Design the outer half of a split rim for a crawler's 2.50-4 tyre. Datum: the tyre's middle plane, positive outwards.
- Tyre: beads of 100 mm bore, 48 mm apart over their outer faces. This half carries both beads and backs the outer one.
- Inner tube: a bent 6.4 mm valve leaves the bead seat at −3 mm and turns outwards at 35 mm radius; its cap is 10 mm across.
- Inner half: a web with its face at −34.5 mm, and a 100.1 mm bore from there to −24 mm. Four M5 screws come through it on a 32 mm circle at 30°, 150°, 210° and 330°.
- Hub behind that web: two M5 threads on the same circle at 90° and 270°. The crew must reach these screws from outside.
- Load: 1.5 kN on the tyre in a drop. Wet, gritty, corrosive.
- 200 a year.

A 100 mm barrel with a 3.5 mm wall carries both beads, and a 120 mm flange backs the outer one. The barrel runs on to −27 mm, so its last 3 mm centre in the inner half.

The load reaches the hub through a 5 mm floor and a 44 mm boss that ends against the inner half's web. At the boss's end, 1.5 kN × 34.5 mm gives only about 6 MPa before the screw holes. Four M5 threads, 12 mm deep, take the inner half's screws. Two 5.5 mm holes run right through for the hub's screws, whose heads sit on the floor of the dish, in easy reach of a key.

A 10 mm slot, open at the barrel's inner end, lets the tube's valve slide in sideways. An 11 mm hole in the floor passes the valve with its cap on.

It is turned from 6061-T6 bar, then drilled and slotted, and anodised against sewage.

CAD program (build123d, mm):

```python
"""Rim. Drawn from the tyre's middle plane."""

import math
from build123d import *

PITCH = {1.6: 0.35, 2: 0.4, 2.5: 0.45, 3: 0.5, 4: 0.7, 5: 0.8, 6: 1}
CLEAR = {1.6: 1.8, 2: 2.2, 2.5: 2.9, 3: 3.4, 4: 4.5, 5: 5.5, 6: 6.4}
LEAD = 0.4  # lead-in chamfer
HUB_FACE_X = 66
SPIGOT_D = 18
WHEEL_PCD = 32
TYRE_X = 106.5
BEAD_D = 100
BEAD_W = 48
RIM_D, RIM_LIP, DISH_Z, DISH_D, DISH_T, RIM_WALL, RIM_BOSS, RIM_PILOT = 120, 3, 8.5, 70, 5, 3.5, 44, 3
ADAPTER_T = 6
RIM_SCREW_ANGLES, WHEEL_SCREW_ANGLES = (30, 150, 210, 330), (90, 270)
VALVE_R, VALVE_Z, VALVE_HOLE = 35, -3, 11


def polar(r, angle):
    return r * math.cos(math.radians(angle)), r * math.sin(math.radians(angle))


DOWN = (0, 0, -1)
ON_BASE = (Align.CENTER, Align.CENTER, Align.MIN)


def facing(point, way):
    """The place of a hole's mouth or a screw's seat on a face that looks that way."""
    return Location(Plane(origin=point, z_dir=way))


def half_section(*corners):
    """The half section of a round piece through (diameter, z) or (diameter, z, chamfer)."""
    points, cut_points = [Vector(corner[0] / 2, corner[1]) for corner in corners], []
    for k, (point, corner) in enumerate(zip(points, corners)):
        neighbours = (points[k - 1], points[(k + 1) % len(points)])
        cut_points += [point + (other - point).normalized() * corner[2] for other in neighbours] if len(corner) == 3 else [point]
    with BuildSketch(Plane.XZ) as sketch:
        Polygon(*cut_points, align=None)
    return sketch.sketch


def drilled(*steps, lead=0):
    """A stepped hole, (diameter, depth) by (diameter, depth), as a solid below z = 0."""
    corners, top = [(0, 0)], 0
    for d, depth in steps:
        corners += [(d + 2 * lead, 0), (d, -lead)] if lead and not top else [(d, top)]
        corners.append((d, top := -depth))
    with BuildPart() as hole:
        revolve(half_section(*corners, (0, top)), Axis.Z)
    return hole.part


def tapped(d, depth, *above, lead=0):
    """A blind tapped hole, drilled two pitches deeper than its thread."""
    return drilled(*above, (d, depth), (d - PITCH[d], depth + 2 * PITCH[d]), lead=lead)


def cut(tool, *places):
    with Locations(*places):
        add(tool, mode=Mode.SUBTRACT)


bead, face, back, boss = BEAD_W / 2, BEAD_W / 2 + RIM_LIP, DISH_Z - DISH_T, HUB_FACE_X + ADAPTER_T - TYRE_X
inner, end = BEAD_D - 2 * RIM_WALL, -BEAD_W / 2 - RIM_PILOT
with BuildPart() as rim:
    revolve(half_section((0, DISH_Z), (DISH_D, DISH_Z), (89, face - 6), (94, face - 5), (94, face - 2.5), (99, face), (RIM_D, face, 1), (RIM_D, bead, LEAD), (BEAD_D, bead), (BEAD_D, end, 1),
                         (inner, end), (inner, back), (RIM_BOSS, back), (RIM_BOSS, boss, LEAD), (SPIGOT_D, boss), (SPIGOT_D, back), (0, back)), Axis.Z)
    cut(drilled((CLEAR[5], DISH_Z - boss)), *[(*polar(WHEEL_PCD / 2, angle), DISH_Z) for angle in WHEEL_SCREW_ANGLES])
    cut(tapped(5, 12), *[facing((*polar(WHEEL_PCD / 2, angle), boss), DOWN) for angle in RIM_SCREW_ANGLES])
    cut(drilled((VALVE_HOLE, face - back)), (VALVE_R, 0, face))
    with Locations((BEAD_D / 2 - RIM_WALL, 0, end)):
        Box(10, 10, VALVE_Z + 4 - end, align=ON_BASE, mode=Mode.SUBTRACT)  # the valve slides in here

result = rim.part
```
